During therapy a stimulation electrode sits on the forearm just below the elbow. It sticks to the skin, but muscle movement lifts its edges, so it needs gentle pressure all over.

- Electrode: 40 mm round the arm, 32 mm along it, 1.5 mm thick, from 55 to 87 mm below the elbow axis. Its lead leaves at the edge nearer the elbow.
- Forearm there: about 295 mm round.
- A cuff pad of 48 mm inner radius begins at 88.5 mm. In the crook of the elbow its edge is cut back to 94 mm.
- The part must stay in place by that pad and add almost no thickness under it.
- The elbow bends fully beside it.
- Washable, and pulled on over the hand.
- Five a year.

Even pressure round a limb that changes shape calls for elastic fabric. I use a band 1 mm thick, cut to length and sewn into a ring. A closed ring has no buckle or hook end to press on the electrode, and it stretches over the hand.

The model shows the band as worn, 295 mm round inside. That is the forearm's own girth, so a ring sewn to the drawn size wouldn't press at all. So I have it sewn from soft elastic to 265 mm round inside, relaxed; on the arm it then stretches by about 11%.

The band is 41 mm wide, from 55 to 96 mm below the elbow axis. The first 32 mm cover the electrode fully. Its edge is level with the electrode's on the elbow side, so the lead comes out without a hole in the fabric.

The far edge reaches 7.5 mm under the cuff pad. Even in the crook, where the pad is cut back to 94 mm, 2 mm still overlap. Hook patches on the pad hold the band there, so it can't creep toward the elbow. Worn, it has 47 mm inner and 48 mm outer radius, which just fills the space inside the pad.

The model, in FreeCAD:

```python
"""Elbow wrap, stretched as worn; it is sewn to 265 mm round inside, relaxed. z runs along the forearm; z = 0 is the middle of the band's width, 75.5 mm below the elbow axis."""

import FreeCAD as App
import Part
from FreeCAD import Vector

FOREARM_CUFF_RADIUS = 53
PAD_T = 5
WRAP_T = 1
ELBOW_WRAP = (55, 96)
ends = ELBOW_WRAP

width = ends[1] - ends[0]
base = Vector(0, 0, -width / 2)
outer = Part.makeCylinder(FOREARM_CUFF_RADIUS - PAD_T, width, base)
inner = Part.makeCylinder(FOREARM_CUFF_RADIUS - PAD_T - WRAP_T, width, base)
band = outer.cut(inner)

result = band
Part.show(result)
```
